One sheet forms the floor of 96 wells and carries printed electrodes above and printed contacts below, with current passing between its faces; 1,000,000 are needed a year. Wells lie 12 × 8 at 9 mm pitch about the sheet's centre, and the plate's flat face, 109.8 × 73.8 mm inside a lip, has 1.2 mm pegs at x = −45, 0 and 45, y = 0. About each well's centre, the top print is an 8.7 mm square of working carbon holding two counter islands, which lie outside a 2.4 mm radius and span x = 1.45 to 3.6 mm on either side and y = ±2.7 mm, with a 0.25 mm gap round them; adhesive covers everything beyond 3.4 mm radius, liquid may reach the rest, and reader pins press up with 4 N against areas that the plate backs.

Both faces are to be screen printed, so a flat film suits: heat-stabilised polyester, 0.125 mm thick, which keeps its size better when the inks are cured. The plate backs it against the pins, so it needs little stiffness of its own.

Current crosses through 0.4 mm holes that the ink plugs. No hole should open into the liquid, so all of them go under the adhesive. The working pair sits at (1.2, 3.8) and its opposite, in the carbon beyond the islands. The counter pair sits at (3.2, −2.1) and its opposite, one in each island. Their nearest edges are 3.78 and 3.63 mm from the well's centre, outside the 3.4 mm limit. The second working hole is a spare path. The counter islands have none: each hangs on its one hole, and if that fails the well loses half its counter electrode, so every counter hole must be proved to conduct. Four holes a well make 384 in all.

The outline is 109.2 × 73.2 mm, 0.3 mm clear of the lip a side. A 1.3 mm round hole locates on the middle peg, and slots on the outer two stop the sheet turning without fixing its length. The same holes register the printing.

CAD program (build123d, mm):

```python
"""Electrode sheet."""

from build123d import *

columns, rows, pitch = 12, 8, 9
peg_pitch = 45
sheet_l, sheet_w, sheet_r = 109.2, 73.2, 1
sheet_t = 0.125
register_d, register_l = 1.3, 1.7  # a hole on the middle peg, slots on the outer ones
via_d, working_via, counter_via = 0.4, (1.2, 3.8), (3.2, -2.1)  # under the adhesive, out of the liquid


def wells():
    return GridLocations(pitch, pitch, columns, rows)


def both_sides(x, y):
    return [(x, y), (-x, -y)]


def through_holes():
    return [(well.position.X + x, well.position.Y + y)
            for well in wells() for x, y in both_sides(*working_via) + both_sides(*counter_via)]


def bottom_outline():
    """The sheet's outline, with its register holes."""
    with BuildSketch() as outline:
        RectangleRounded(sheet_l, sheet_w, sheet_r)
        Circle(register_d / 2, mode=Mode.SUBTRACT)
        with Locations(both_sides(peg_pitch, 0)):
            SlotOverall(register_l, register_d, mode=Mode.SUBTRACT)
    return outline.sketch


# The floor of all wells: polyester film that is printed with carbon electrodes and a dielectric on top,
# and with contacts underneath, whose ink plugs the through-holes
with BuildPart() as sheet:
    with BuildSketch():
        add(bottom_outline())
        with Locations(through_holes()):
            Circle(via_d / 2, mode=Mode.SUBTRACT)
    extrude(amount=sheet_t)

result = sheet.part
```
